Two of these parts form a fork under the bed plate of a 600 kg load carrier and hold the 20 mm pin on which a wheel-carrying rocker swings a few degrees. Taking the pin's axis as datum, the bed's underside is 32 mm above, with a slot 20.2 x 8.2 mm through its 6 mm thickness centred over the axis; a cross plate, to be welded to, has its front face 29 mm behind and spans 4 to 32 mm above. The fork must be 43.4 mm wide inside, and both holes must line up for the pin. The pair carries 2.5 kN upward, and 3.2 kN in braking, when the wheels also push rearward. The rocker's wheel runs 57 mm outboard of the fork's middle and bears up to 1.9 kN of this. 3,200 a year.

The load runs from the pin up into the bed, so the lug is a flat plate standing on edge, laser-cut from 8 mm S355. The two lugs don't share it evenly: the wheel's 1.9 kN, 57 mm outboard, tips the pin, and over the 51.4 mm between the lugs' middles this adds 2.1 kN to the outer lug's half of 3.2 kN. Its 3.7 kN on a 20 mm pin over about 7 mm of bore, between the chamfers, is 26 MPa of bearing pressure. The inner lug is pulled down with 0.5 kN, which is little for its welds. Strength is no problem here; position is.

A tab, 20 mm wide and 5 mm high, enters the bed's slot and sets the lug without measuring. It ends 1 mm below the bed's top, so nothing stands proud. The rear edge lies flat against the cross plate, which takes the rearward push of braking and gives a second weld.

Welding pulls the two lugs out of line, so the holes are drilled and reamed together afterwards. Each has a small lead-in for the pin.

At least 10 mm of steel remains all round the hole, and the two lower corners are rounded to 18 mm.

The part in CadQuery (millimetres):

```python
"""Pivot lug, drawn lying flat: the pin's axis is the origin, y points up and x to the rear.

A tab locates the lug in the bed. The hole is drawn as reamed after welding; the blank is cut without it.
"""

import cadquery as cq

LEAD_IN = 0.5
BED_Z = 120
CROSS_MEMBER_Y = -88
PIVOT_Y = -125
PIVOT_Z = 88
LUG_T = 8
LUG_TAB = (20, 5)
ROCKER_PIN_D = 20

top, (tab, high) = BED_Z - PIVOT_Z, LUG_TAB
back = CROSS_MEMBER_Y - LUG_T - PIVOT_Y

lug = (
    cq.Workplane("XY")
    .polyline([(-20, -20), (back, -20), (back, top), (-20, top)])
    .close()
    .extrude(LUG_T)
    .edges("|Z")
    .edges("<Y")
    .fillet(18)
)
lug = lug.union(cq.Workplane("XY").center(0, top).rect(tab, 2 * high).extrude(LUG_T))

# An H7 bore with a lead-in chamfer at both ends.
lug = lug.faces(">Z").workplane(origin=(0, 0, 0)).hole(ROCKER_PIN_D)
lug = lug.edges("%CIRCLE").edges(cq.selectors.RadiusNthSelector(0)).chamfer(LEAD_IN)

result = lug
```
